- Last rib in the box of a drone's outer wing, between the main spar and the drag spar. One in each wing, 300 a year.
- Measured ahead of the wing's trailing edge: main spar's rear face at 147.6 mm, drag spar's front face at 68.3 mm.
- Insides of the skins, above and below the chord plane: 13 and 8 mm at the main spar, 15 and 7 mm midway, 10 and 4 mm at the drag spar.
- A spar cap, 5 mm wide and 1.5 mm thick, lies under each skin, centred on the main spar.
- Formed skins vary a little in thickness, yet must close without a bulge.
- A 2 mm compass lead passes through.
- Load: about 20 N of lift at 3.8 g, passed from skins to spars.

Twenty newtons is little for any sheet on edge, so glue area and a good fit matter more than strength. Birch plywood, 3 mm thick and laser-cut, gives both cheaply.

The rib is 79 mm long. It touches the main spar's web and stops 0.3 mm short of the drag spar. Its front corners are notched to let the two caps pass.

The outline lies inside the skins by a 0.3 mm glue line. It also loses depth gradually towards the front, nearly 3% there. The skins therefore seat on the rear end first, and a thick patch of skin is taken up by glue instead of showing as a bulge.

A slot of about 53 × 10.5 mm lightens the middle and lets the compass lead through. It leaves roughly 3 mm of wood at its narrowest, and its rounded ends avoid a sharp corner there.

CAD program (CadQuery, mm):

```python
"""End rib."""

import math
import cadquery as cq

SIDES = (1, -1)
SKIN = 0.9
BOND = 0.18  # glue line; skins are bonded in their moulds, with an elastic glue
WING_BOND = 0.3  # under the wing's skins, whose inside is less even
PLY = 3  # ribs, spars, floors and bulkheads
ROOT_X, JOINT_X, TIP_X, ROOT_CHORD, TIP_CHORD = 142, 597, 1552, 344, 165
UPPER, LOWER = (0.15, -0.075), (0.068, 0.06)  # each side: slope of the rear flank, fullness of the nose
EDGE, FLANK = 0.6, 0.62  # half thickness of a trailing edge; share of the chord behind which the flanks are flat
JOINT_GAP = 0.3
RIB_EASE = 0.06  # the outer skins vary in thickness: they seat on one end of a box rib, which loses this share of its depth along the chord
BOX_RIBS = (1020, 1250, 1467)
MAIN_SPAR, DRAG_SPAR = 0.85, 0.38  # shares of the chord, from the trailing edge
SPAR_X, CAP_T, CAP_W = (JOINT_X + JOINT_GAP + PLY + 0.2, BOX_RIBS[2] + PLY), 1.5, (16, 5)  # the main spar and its caps, root and tip, for 3.8 g


def chord(x):
    return ROOT_CHORD - (ROOT_CHORD - TIP_CHORD) / (TIP_X - ROOT_X) * (x - ROOT_X)


def foil_point(c, t, side, wall=0.0):
    """(y, z) on the upper (1) or lower (-1) side of a section of chord c; t runs from the nose to the trailing edge."""
    slope, nose = UPPER if side > 0 else LOWER

    def outside(t):
        u = min(t * t / FLANK, 1)
        rise = math.copysign(math.sqrt(u), t) * (3 - u) / 2
        return cq.Vector(c * (t * t - 1), (slope * (1 - t * t) * c + EDGE) * rise + nose * c * t * (1 - u) ** 4)

    way = (outside(t + 1e-4) - outside(t - 1e-4)).normalized()
    point = outside(t) + cq.Vector(way.y, -way.x) * wall
    return point.x, side * point.y


def foil_wire(c, place, wall=0.0, tail=0.0):
    """The outline of a section, cut off at tail ahead of the trailing edge; place turns (y, z) into a point."""
    end = math.sqrt(1 - tail / c)
    steps = [(k / 20) ** 1.2 for k in range(21)]
    upper, lower = ([place(*foil_point(c, end * s, side, wall)) for s in steps] for side in SIDES)
    return cq.Wire.assembleEdges([
        cq.Edge.makeSpline(upper, parameters=steps),
        cq.Edge.makeLine(upper[-1], lower[-1]),
        cq.Edge.makeSpline(lower, parameters=steps),
    ])


def spar_rib(x, slots, tail):
    """A plywood rib, x aft and y up, with lightening slots (centre, size); its nose reaches the main spar's web between the caps."""
    c = chord(x + PLY)
    nose = MAIN_SPAR * c - PLY / 2
    outline = foil_wire(c, lambda y, z: cq.Vector(y, z * (1 - RIB_EASE * abs(y + tail) / c)), SKIN + WING_BOND, tail)
    web = cq.Workplane("XY").add(outline).toPending().extrude(PLY)
    web = web.cut(cq.Workplane("XY").moveTo(-nose - c / 2, 0).rect(c, c).extrude(PLY))

    for at, size in slots:
        slot = cq.Workplane("XY").moveTo(*at).rect(*size).extrude(PLY).edges("|Z").fillet(size[1] / 2 - 1)
        web = web.cut(slot)

    for side in SIDES:
        middle, edge = cap_edge(x + PLY, side, 0), cap_edge(x + PLY, side, 1)
        front, rear = -nose - 1, edge.x + 1
        inner, outer = side * (min(side * middle.y, side * edge.y) - CAP_T - 0.6), side * 40
        notch = (
            cq.Workplane("XY")
            .polyline([(front, inner), (rear, inner), (rear, outer), (front, outer)])
            .close()
            .extrude(PLY)
        )
        web = web.cut(notch)
    return web


def cap_edge(x, side, across):
    """On the front (-1) or rear (1) edge of a spar cap's outer face, or in its middle; the edges lie one glue line off the skin."""
    c, along = chord(x), (x - SPAR_X[0]) / (SPAR_X[1] - SPAR_X[0])
    half = (CAP_W[0] + (CAP_W[1] - CAP_W[0]) * along) / 2
    front, rear = (
        cq.Vector(*foil_point(c, math.sqrt(1 - MAIN_SPAR + dy / c), side, SKIN + WING_BOND + BOND * along))
        for dy in (-half, half)
    )
    return (front + rear) * 0.5 + (rear - front) * (across / 2)


x = BOX_RIBS[2]

c = chord(x + PLY)

result = spar_rib(x, [((-0.62 * c, 0.02 * c), (0.3 * c, 0.06 * c))], DRAG_SPAR * chord(x) + PLY / 2 + 0.3)
```
